A roller nut, 6.48 mm across with a 5.2 opening in its end, sits in the hollow rear of an actuator's rod and must be locked there against a 150 N pull. Its rear face lies 1.5 inside the rod's rear end, where the rod has an M7 × 0.5 internal thread, 2.2 deep. The rod's end face is a travel stop, so nothing may stand out of it. With the rod fully in, a screw shaft with a 3.8 flange runs through the middle, and the flange enters 0.4 mm past this part's rear face. Greased, inside a closed housing; 1,000 a year.

The part must be a ring, because the screw's flange passes into it. One hexagonal hole, 4.05 across flats, does two jobs: it takes a 4 mm key for tightening and clears the flange by 0.12 all round.

It is 1.4 long, so it ends 0.1 below the rod's end face and never touches the stop. Counting half of that length as thread metal leaves about 14 mm² in shear, and 150 N makes 11 MPa. Ordinary 303 stainless is ample without hardening, and it turns and broaches easily. The flat front face bears on the nut's rim, outside its 5.2 opening. Thread locker keeps it from working loose.

The part in FreeCAD (millimetres):

```python
"""Nut retainer."""

import math

import FreeCAD as App
import Part
from FreeCAD import Vector

RETAINER_D = 7
RETAINER_L = 1.4
RETAINER_AF = 4.05

ring = Part.makeCylinder(RETAINER_D / 2, RETAINER_L, Vector(0, 0, -RETAINER_L))

# for an ISO 2936 hexagon key of 4 mm; the screw's flange passes into it
corner_r = RETAINER_AF / 2 / math.cos(math.radians(30))
corners = [
    Vector(corner_r * math.cos(math.radians(60 * i)), corner_r * math.sin(math.radians(60 * i)), 0)
    for i in range(6)
]
hexagon = Part.Face(Part.makePolygon(corners + corners[:1]))
ring = ring.cut(hexagon.extrude(Vector(0, 0, -RETAINER_L)))

result = ring
Part.show(result)
```
